A hollow tubular bumper runs round the pool robot at the joint of tub and dome. You have its lower half. Heights are from the floor, x across and y along from the centre.

- Upper half: 36 mm wide, 3 mm wall. The seam follows the tube's middle line, a rectangle of x ±207, y ±185 with 30 mm corners, 165 high. Along both sides it arches up by 14 mm in three arcs of 432.5 mm radius. Its 7.4 mm bosses reach 4 mm below the seam, with 2.8 mm holes, at x 0 and ±160 on both ends, and in the middle of both sides. A 3 mm hole in the top of each side, at y 12, lets air in and out.
- Tub: rim 162 high, to y ±165; screw bosses at x ±50 and ±130, y ±155. The dome stands on your part, 165 high.
- Inner parts reach y ±142; side covers rise to 148 at the middle.

The rollers stick out further at both ends, so there it meets only ladder treads and ledges at its own height: 25 kg at 12.5 m/min. It must drain. Sun, pool water. 20,000 a year.

The knock is ½ x 25 x 0.21² = 0.55 J, which a tube that gives way takes better than a stiff one. So I choose PP: tough, light and indifferent to pool water. Plain PP turns brittle in the sun, so it must be a UV-stabilised grade, coloured with carbon black. The part is a half tube of 18 mm outer radius with a 3 mm wall, to match the upper half.

At each end a flat web, 3 mm thick, runs inward from the tube and fills the gap between the tub's rim and the dome. Eight 4.6 mm holes let the tub's and dome's screws through, so the bumper is held along both ends without brackets. The webs stop at y ±142.3, just clear of the inner parts.

Eight pillars meet the upper half's bosses, which enter them by 1.5 mm and so line up the seam. Screws go in from below, with their heads deep in 8 mm wells, away from knocks. Four 4 mm holes in the underside drain the tube. The mould parts along the arched seam.

CAD program (build123d, mm):

```python
"""Bumper base."""

import math
from functools import cache
from build123d import *

WALL = 3  # of the tube
THIN = 2.5  # left between a screw's head and the upper half's boss
DRAFT = 0.6
CLEAR = {2.9: 3.3, 3: 3.4, 3.5: 3.9, 4.2: 4.6, 5: 5.5}
BOSS = {2.9: 6.2, 3.5: 7.4, 4.2: 8.6}
WELL = {3.5: 8, 4.2: 9.4}  # room for a screw's head and its driver
RIM_Z = 162
RIM_BOSS_Y, BUMPER_SCREW_X, DOME_SCREW_X = 155, 50, 130
BUMPER_X, BUMPER_Y, BUMPER_Z, BUMPER_R, BUMPER_CORNER, BUMPER_RISE = 207, 185, 165, 18, 30, 14
WEB_Y = 142.3
BUMPER_SCREWS = [*((x, s * BUMPER_Y, BUMPER_Z) for x in (-160, 0, 160) for s in (-1, 1)), *((s * BUMPER_X, 0, BUMPER_Z + BUMPER_RISE) for s in (-1, 1))]
WEEP_D = 4
BUMPER_WEEPS = [(x, s * BUMPER_Y) for x in (-100, 100) for s in (-1, 1)]
BUMPER_JOINT = 4  # the halves' bosses meet this far under the seam
ENDS = (Rot(0, 0, 0), Rot(0, 0, 180))


def tan(degrees):
    return math.tan(math.radians(degrees))


def post(d, z0, z1, draft=DRAFT):
    """A round post or core pin, d across at z0 and narrowing toward z1."""
    plane = Plane((0, 0, z0), x_dir=(1, 0, 0), z_dir=(0, 0, z1 - z0))
    if not draft:
        return Solid.make_cylinder(d / 2, abs(z1 - z0), plane)
    return Solid.make_cone(d / 2, d / 2 - abs(z1 - z0) * tan(draft), abs(z1 - z0), plane)


def bumper_arch():
    """The middle line of a side, as points (y, z) and the radius of its three arcs."""
    run = BUMPER_Y - BUMPER_CORNER
    radius = (run**2 + BUMPER_RISE**2) / (4 * BUMPER_RISE)
    return [(-run, BUMPER_Z), (-run / 2, BUMPER_Z + BUMPER_RISE / 2), (run / 2, BUMPER_Z + BUMPER_RISE / 2), (run, BUMPER_Z)], radius


@cache
def bumper_loop(radius):
    """A round bar of that radius along the bumper's middle line."""
    (a, b, c, d), bend = bumper_arch()
    with BuildLine() as half:
        corner = BUMPER_X - BUMPER_CORNER
        Line((-corner, -BUMPER_Y, BUMPER_Z), (corner, -BUMPER_Y, BUMPER_Z))
        TangentArc((corner, -BUMPER_Y, BUMPER_Z), (BUMPER_X, *a), tangent=(1, 0, 0))
        rise = TangentArc((BUMPER_X, *a), (BUMPER_X, *b), tangent=(0, 1, 0))
        crown = TangentArc((BUMPER_X, *b), (BUMPER_X, *c), tangent=rise % 1)
        TangentArc((BUMPER_X, *c), (BUMPER_X, *d), tangent=crown % 1)
        TangentArc((BUMPER_X, *d), (corner, BUMPER_Y, BUMPER_Z), tangent=(0, 1, 0))
    with BuildPart() as bar:
        for edge in [end * e for end in ENDS for e in half.edges()]:
            across = (edge % 0).cross(Vector(0, 0, 1))
            with BuildSketch(Plane(edge @ 0, x_dir=across.cross(edge % 0), z_dir=edge % 0)):
                Circle(radius)
            sweep(path=edge)
    return bar.part


def under_seam(lift=0):
    """All that lies below the seam between the bumper's halves."""
    (a, b, c, d), bend = bumper_arch()
    far = BUMPER_Y + 100
    with BuildPart() as below:
        with BuildSketch(Plane.YZ.shift_origin((0, 0, lift))):
            with BuildLine():
                rise = TangentArc(a, b, tangent=(1, 0))
                crown = TangentArc(b, c, tangent=rise % 1)
                TangentArc(c, d, tangent=crown % 1)
                Polyline(d, (far, BUMPER_Z), (far, 0), (-far, 0), (-far, BUMPER_Z), a)
            make_face()
        extrude(amount=BUMPER_X + 100, both=True)
    return below.part


@cache
def make_bumper_base():
    """The lower half, with a web at each end that lies on the tub's rim."""
    with BuildPart() as webs:
        with BuildSketch(Plane.XY.offset(RIM_Z)):
            RectangleRounded(2 * BUMPER_X, 2 * BUMPER_Y, BUMPER_CORNER)
            Rectangle(3 * BUMPER_X, 2 * WEB_Y, mode=Mode.SUBTRACT)
            with Locations(*[(a * x, b * RIM_BOSS_Y) for x in (BUMPER_SCREW_X, DOME_SCREW_X) for a in (-1, 1) for b in (-1, 1)]):
                Circle(CLEAR[4.2] / 2, mode=Mode.SUBTRACT)
        extrude(amount=BUMPER_Z - RIM_Z)
        add(bumper_loop(BUMPER_R - WALL / 2), mode=Mode.SUBTRACT)
    with BuildPart() as base:
        add(bumper_loop(BUMPER_R))
        add(bumper_loop(BUMPER_R - WALL), mode=Mode.SUBTRACT)
        add(under_seam(), mode=Mode.INTERSECT)
        add(webs.part)
        with Locations(*BUMPER_SCREWS):
            add(post(WELL[3.5] + 4.6, WALL / 2 + 1.2 - BUMPER_R, 1.5 - BUMPER_JOINT))
            add(post(BOSS[3.5] + 0.6, 1.5 - BUMPER_JOINT, -BUMPER_JOINT, 8), mode=Mode.SUBTRACT)
            add(post(WELL[3.5], -BUMPER_R - 1, -BUMPER_JOINT - THIN), mode=Mode.SUBTRACT)
            add(post(CLEAR[3.5], -BUMPER_R, 0, 0), mode=Mode.SUBTRACT)
        with Locations(*BUMPER_WEEPS):
            add(post(WEEP_D, BUMPER_Z, BUMPER_Z - BUMPER_R - 1, 0), mode=Mode.SUBTRACT)
    return base.part


result = make_bumper_base()
```
